A robot's load deck rests on two of these cross members, which pass its weight to the frame. Measured from the centreline, five fore-and-aft rails, each 25.4 mm wide with an M6 slot nut, lie on top at 0, ±95.25 and ±190.5 mm. Round supports 26 mm across, with M8 bolts through their middles, stand below at ±141.8 mm. The deck is 406 mm wide and nothing may stick out past it. The rear member takes the larger share of a 136 kg payload, about 870 N, and in the worst case all of it comes down the middle rail. Dry indoor and yard use. Twenty pieces a year.

Treat it as a beam on two supports 283.5 mm apart with 870 N in the middle: 62 N m. Flat aluminium bar of 38.1 × 12.7 mm, less the 6.6 mm centre hole, sees 73 MPa and sags about 0.9 mm. Bar of half that thickness would reach about 290 MPa, past the yield of 6061-T6.

Flat bar needs only sawing to length and drilling. At 404.4 mm it stays 1 mm inside the deck's edge at each end. The 38.1 mm width covers the 26 mm supports fully.

Seven plain holes lie on the centreline: five of 6.6 mm for the rails and two of 9 mm for the bolts. They are drilled in a jig, because five rails and two supports must all line up at once.

The part in build123d (millimetres):

```python
"""Bearer."""

from build123d import *

UP = (Align.CENTER, Align.CENTER, Align.MIN)
SIDES = (1, -1)  # left, right
CLEAR = {2.5: 2.9, 3: 3.4, 4: 4.5, 5: 5.5, 6: 6.6, 8: 9}
MEDIUM = 4.76
FRAME_X = 122
FRAME_OUT = FRAME_X + MEDIUM
TOWER = 30
TOWER_X = FRAME_OUT + TOWER / 2
RAIL = 25.4
DECK_W = 406.4
RAIL_X = (DECK_W - RAIL) / 2
BEARER_W, BEARER_T = 38.1, 12.7
RAILS_X = [RAIL_X, -RAIL_X, RAIL_X / 2, -RAIL_X / 2, 0]  # middles of the five rails on top
BEARER_HOLES = [(CLEAR[6], x) for x in RAILS_X] + [(CLEAR[8], s * TOWER_X) for s in SIDES]

with BuildPart() as p:
    Box(DECK_W - 2, BEARER_W, BEARER_T, align=UP)
    for d, x in BEARER_HOLES:
        with Locations((x, 0)):
            Hole(d / 2)

result = p.part
```
